This upright carries the push handle of a lamp tower and ties its leg to its lid. Heights are from the post's foot.

The foot stands in a pocket 3 mm deep, 13.2 × 16.2 mm with 4 mm corner radii, the short side pointing outward from the tower. An M8 screw comes up through the pocket's middle. The lid's underside lies at 1,140.5 mm, and another M8 screw comes down through it.

The handle is a bought bar with two 10 mm round legs, tapped M5, at 601 and 921 mm. It stands on the outer side and must not turn. Near the top the post passes a groove in a plastic cover that narrows to 17.7 mm across.

Worst load: 200 N outward on the bar, gripped anywhere from 615 to 865 mm up. It is wiped daily with disinfectant. 60 a year.

The groove leaves room for a 16 mm round bar with 0.85 mm to spare each side. With pinned ends, a grip 615 mm up puts 92.2 N on the foot, and 92.2 × 601 = 55.4 N·m on the post at the lower leg.

That is also the weakest section. Two flats, 13 mm apart and 14 mm high, seat the handle's leg and the screw's head, and a 5.5 mm hole runs through them. About 192 mm³ of section modulus remains, so the stress is 289 MPa. 6061-T6 would yield, at 276 MPa. 7075-T6, at about 500 MPa, leaves a margin of 1.7.

The bar is sawn to length. Two flats at the foot, 13 mm apart and 4 mm high, key it into the pocket, so the handle cannot swing round. Both ends are tapped M8, 19 mm deep. It is anodised against the disinfectant.

CAD program (FreeCAD, mm):

```python
"""Handle post."""

import FreeCAD as App
import Part
from FreeCAD import Vector

CLEAR = {3: 3.4, 4: 4.5, 5: 5.5, 8: 9}
TAP_DRILL = {3: 2.5, 4: 3.3, 5: 4.2, 8: 6.8}
ARM_TOP = 188
M8_THREAD, M8_DRILL = 19, 24
POST_D = 16
POST_SEAT = 3
POST_FLATS = 13
POST_FOOT = 4
POST_Z = ARM_TOP - POST_SEAT
HANDLE_Z = 946
HANDLE_CENTRES = 320
HANDLE_FLAT, HANDLE_FLAT_W = POST_FLATS / 2, 14  # flats on the post, from its axis
LID_TOP = 1328
LID_T = 2.5
LID_Z = LID_TOP - LID_T
POST_L = LID_Z - POST_Z


def blind_hole(shape, places, d, depth):
    return shape.cut([Part.makeCylinder(d / 2, depth, point, way) for point, way in places])


def tapped_hole(shape, places, d, thread, drilled):
    shape = blind_hole(shape, places, d, thread)
    return blind_hole(shape, places, TAP_DRILL[d], drilled)


def make_post():
    post = Part.makeCylinder(POST_D / 2, POST_L)
    for x in (-POST_FLATS / 2 - POST_D, POST_FLATS / 2):
        post = post.cut(Part.makeBox(POST_D, POST_D, POST_FOOT, Vector(x, -POST_D / 2, 0)))
    ends = [(Vector(0, 0, 0), Vector(0, 0, 1)), (Vector(0, 0, POST_L), Vector(0, 0, -1))]
    return tapped_hole(post, ends, 8, M8_THREAD, M8_DRILL)


HANDLE_LEGS = [HANDLE_Z + s * HANDLE_CENTRES / 2 for s in (-1, 1)]

post = make_post()
for z in HANDLE_LEGS:
    for x in (-HANDLE_FLAT - POST_D, HANDLE_FLAT):
        corner = Vector(x, -POST_D / 2, z - POST_Z - HANDLE_FLAT_W / 2)
        post = post.cut(Part.makeBox(POST_D, POST_D, HANDLE_FLAT_W, corner))
post = blind_hole(
    post, [(Vector(POST_D / 2, 0, z - POST_Z), Vector(-1, 0, 0)) for z in HANDLE_LEGS], CLEAR[5], POST_D
)

result = post.removeSplitter()
Part.show(result)
```
